Two spur gears run in grease in a side case on a robot's wrist, and this piece shuts that case. The case's face is formed by two circles of 58 mm radius, centred at x = 0 and x = 78 mm and joined by tangents, and is cut off straight at x = 128; inside are two 90 mm bores on the same centres, with shaft ends that stop 2.5 mm below the face. M5 threads lie at 51.5 mm radius, at 90, 150, 210 and 270° about the first centre and at -90, -30, 30 and 90° about the second, one of them also holding a cable clip; the wrist must be IP67 beside molten metal, and 200 lids are needed a year.

The shaft ends stay below the case's face, so the lid needs no dome. A flat plate with a gasket under it will do.

I laser-cut it from 5052 aluminium sheet, since weight at the wrist loads every axis behind it. It is then deburred and painted.

It is 4 mm thick: it has to press a grease-tight gasket between eight screws, and one of those also takes the tug of a cable clip.

The outline copies the case, with its straight cut at x = 128, so nothing stands proud in front. It covers the 90 mm bores by 13 mm round the ends and by 5 mm at the straight cut.

The holes are 5.5 mm. The two nearest the straight edge have their centres at x = 122.6, which still leaves 2.6 mm of metal outside them.

The model, in OpenSCAD:

```openscad
// Wrist lid.

$fn = 192;

CLEAR_5 = 5.5;
SIDE_GEAR_MODULE = 1.5;
SIDE_GEAR_TEETH = 52;
SIDE_CASE_D = 116;
YOKE_FACE = 128;
WRIST_LID_T = 4;
LAY = SIDE_GEAR_MODULE * (SIDE_GEAR_TEETH + SIDE_GEAR_TEETH) / 2;
SIDE_SCREWS = concat(
    polar(103, [90, 150, 210, 270]),
    polar(103, [-90, -30, 30, 90], [LAY, 0])
);
eps = 0.01;

// Points on a circle, at the given angles.
function polar(d, angles, at = [0, 0]) =
    [for (a = angles) at + d / 2 * [cos(a), sin(a)]];

// Two circles and the tangents between them.
module link_sketch(a, a_r, b, b_r) {
    hull() {
        translate(a) circle(a_r);
        translate(b) circle(b_r);
    }
}

module side_case_plate(thickness) {
    linear_extrude(thickness)
        difference() {
            link_sketch([0, 0], SIDE_CASE_D / 2, [LAY, 0], SIDE_CASE_D / 2);

            // Flat end at the yoke
            translate([YOKE_FACE, -SIDE_CASE_D / 2 - eps])
                square(SIDE_CASE_D + 2 * eps);

            for (p = SIDE_SCREWS)
                translate(p) circle(d = CLEAR_5);
        }
}

side_case_plate(WRIST_LID_T);
```
